Design the worm that turns a tracker's gear ring and locks it when the motor stops. Positions run along its axis from the point nearest the ring's centre, 339.1 mm away.

The ring has 125 helical teeth, module 5, 14.5° flanks, 4.8° right hand, with tips at radius 314.1 and roots at 306.35. One turn moves it one tooth. Taper roller bearings, bore 44.45 and 30.16 wide, have their outer ends at ±166. The worm enters through an 88.9 mm seat into a 76 mm tube. On the drive side a 40 mm shaft seal sits from 202 to 210. The motor's flange is at 232, with a pilot up to 10 high and a 25 mm shaft up to 55 long with an 8 mm key, giving 300 N m.

Gusts push it endways with 340 kN. It runs in grease. We have lathes, but no worm generating machine. Yearly need: 1,200.

At 340 kN one or two teeth aren't enough, so the thread has an hourglass form that follows the ring. It is 94 mm long and engages five or six teeth. A lathe can chase it in the same holding as the blank. The root is level with 2.1 mm corners, to suit a narrow blade, and the flanks fall back 0.15 at both ends so that teeth enter smoothly.

A single start gives a lead angle of about 5°, which locks while friction stays above 0.086. The core is 47.2 mm, where the thrust alone makes 340,000 / 1,750 = 194 MPa before bending. 31CrMoV9 is strong there and nitrides to a hard flank with little distortion.

Shoulders 64 across carry the thrust into the bearings, whose journals are 0.03 over their bore for a press fit. The nose is 40 mm for the seal. Its socket is 25.05 wide and 42 deep, with a wider groove at the bottom where the keyway's chips break off.

CAD program (CadQuery, mm):

```python
"""Worm."""

import math
import cadquery as cq

EDGE = 1
CENTRES = 339.1
TUBE_END = 207
TEETH, MODULE, PRESSURE, HELIX, SHIFT, BACKLASH = 125, 5, 14.5, 4.8, -0.2, 0.3  # steep flanks push the worm little aside
PITCH_R = TEETH * MODULE / 2 / math.cos(math.radians(HELIX))
WORKING_DEPTH, TIP_ROOM = 1.2 * MODULE, 0.35 * MODULE  # stub teeth leave the worm a thick core, and its crest clears their root fillets
ROOT_R = PITCH_R + (SHIFT - 1.25) * MODULE
TIP_R = ROOT_R + TIP_ROOM + WORKING_DEPTH
FLANK = math.tan(math.radians(PRESSURE)) / math.cos(math.radians(HELIX))
BASE_R = PITCH_R / math.hypot(1, FLANK)
TWIST = math.degrees(math.tan(math.radians(HELIX)) / PITCH_R)  # a millimetre of width
THREAD_TURNS, THREAD_ROOT, THREAD_ROOM, THREAD_END, THREAD_R = 8, 2.1, 1.4, 47, 35
EASE, EASE_FROM = 0.15, 37  # the flanks fall back toward the thread's ends
NECK_R, NECK_FROM, NECK_TO, NECK_ROUND, SHAFT_R, SHAFT_FROM = 28, 57, 62, 5, 32, 85
JOURNAL_D, JOURNAL_END, RELIEF_W, RELIEF = 44.48, 165.5, 3, 0.4
NOSE_D, NOSE_END, NOSE_LEAD, NOSE_TIP_D = 40, 215, 4, 36.8
SOCKET_D, SOCKET_DEEP, KEY_W, KEY_TO, CHIP_D, CHIP_W = 25.05, 42, 8.06, 15.8, 33, 6  # slides on a motor shaft 25 k6; keyway DIN 6885, D10
SPIGOT_LONG = 40
SHIM_T = 1
BEARING_T = 30.16
CUP_BACK = TUBE_END - SPIGOT_LONG - SHIM_T
SHOULDER = CUP_BACK - BEARING_T


def polar(r, angle):
    return r * math.cos(math.radians(angle)), r * math.sin(math.radians(angle))


def half_tooth(r, backlash=BACKLASH):
    """Degrees from the middle of a gear tooth to its flank."""
    involute = lambda r: math.sqrt((r / BASE_R) ** 2 - 1) - math.acos(BASE_R / r)
    return 90 / TEETH + math.degrees(involute(PITCH_R) - involute(r) + (SHIFT * MODULE * FLANK - backlash / 2) / PITCH_R)


def worm_section():
    """Half the turned blank: radius along X, the axis along Y."""
    r = JOURNAL_D / 2
    side = [(THREAD_R, THREAD_END), (NECK_R, NECK_FROM), (NECK_R, NECK_TO), (SHAFT_R, SHAFT_FROM), (SHAFT_R, SHOULDER), (r - RELIEF, SHOULDER),
            (r - RELIEF, SHOULDER + RELIEF_W), (r, SHOULDER + RELIEF_W), (r, JOURNAL_END - EDGE), (r - EDGE, JOURNAL_END)]
    nose = [(NOSE_D / 2, JOURNAL_END), (NOSE_D / 2, NOSE_END - NOSE_LEAD), (NOSE_TIP_D / 2, NOSE_END), (0, NOSE_END)]
    foot = (0, -JOURNAL_END)
    return (
        cq.Sketch()
        .polygon([foot, *[(x, -z) for x, z in side[::-1]], *side, *nose, foot])
        .vertices(cq.selectors.BoxSelector((NECK_R - 0.01, -SHAFT_FROM, -1), (NECK_R + 0.01, SHAFT_FROM, 1)))
        .fillet(NECK_ROUND)
        .reset()
        .push([(CENTRES, 0)])
        .circle(TIP_R - WORKING_DEPTH, mode="s")
        .reset()
    )


def flank_point(turn, way, r):
    """Where the worm's flank lies, r from the gear's axis: on the envelope of the helical tooth, so that the two touch along a line."""
    angle = turn / TEETH + way * half_tooth(r, 0)
    inward, z = polar(r, angle)

    def bite(swing):
        y, across = polar(CENTRES - inward, swing)
        off = math.degrees(math.atan2(z, CENTRES - y)) - (turn - swing) / TEETH - TWIST * across
        return half_tooth(math.hypot(z, CENTRES - y), 0) - way * off

    ease = EASE * (max(abs(z) - EASE_FROM, 0) / (THREAD_END - EASE_FROM)) ** 2
    y, along = polar(r, angle + way * (max(map(bite, range(-45, 46))) + math.degrees(ease / r)))
    return CENTRES - y, along


def thread_gap(turn):
    """The room of one gear tooth, so many degrees of the worm from its throat; the root is level, as a grooving blade leaves it."""
    radii = (ROOT_R, TIP_R - WORKING_DEPTH / 2, TIP_R + 3 * THREAD_ROOM)
    root = min(flank_point(turn, way, TIP_R + THREAD_ROOM)[0] for way in (-1, 1))
    near, far = [[flank_point(turn, way, r) for r in radii] for way in (-1, 1)]
    outline = (
        cq.Workplane()
        .moveTo(*far[0])
        .threePointArc(far[1], far[2])
        .lineTo(*near[2])
        .threePointArc(near[1], near[0])
        .close()
    )
    gap = (
        cq.Sketch()
        .face(outline.val())
        .rect(2 * root, 2 * SHAFT_FROM, mode="s")
        .vertices("<X")
        .fillet(THREAD_ROOT)
        .reset()
    )
    return gap.moved(cq.Location((0, 0, 0), (0, 1, 0), turn))


worm = cq.Workplane("YZ").placeSketch(worm_section()).revolve(360, (0, 0, 0), (0, 1, 0))
for start in range(-180 * THREAD_TURNS, 180 * THREAD_TURNS, 360):
    gaps = [thread_gap(start + turn) for turn in range(0, 361, 15)]
    worm = worm.cut(cq.Workplane("YZ").placeSketch(*gaps).loft())

socket_floor = (0, 0, NOSE_END - SOCKET_DEEP)
socket = cq.Workplane(origin=socket_floor).circle(SOCKET_D / 2).extrude(SOCKET_DEEP)
keyway = cq.Workplane(origin=socket_floor).box(KEY_TO, KEY_W, SOCKET_DEEP, centered=(False, True, False))
chip_groove = cq.Workplane(origin=socket_floor).circle(CHIP_D / 2).extrude(CHIP_W)

result = worm.cut(socket).cut(keyway).cut(chip_groove)
```
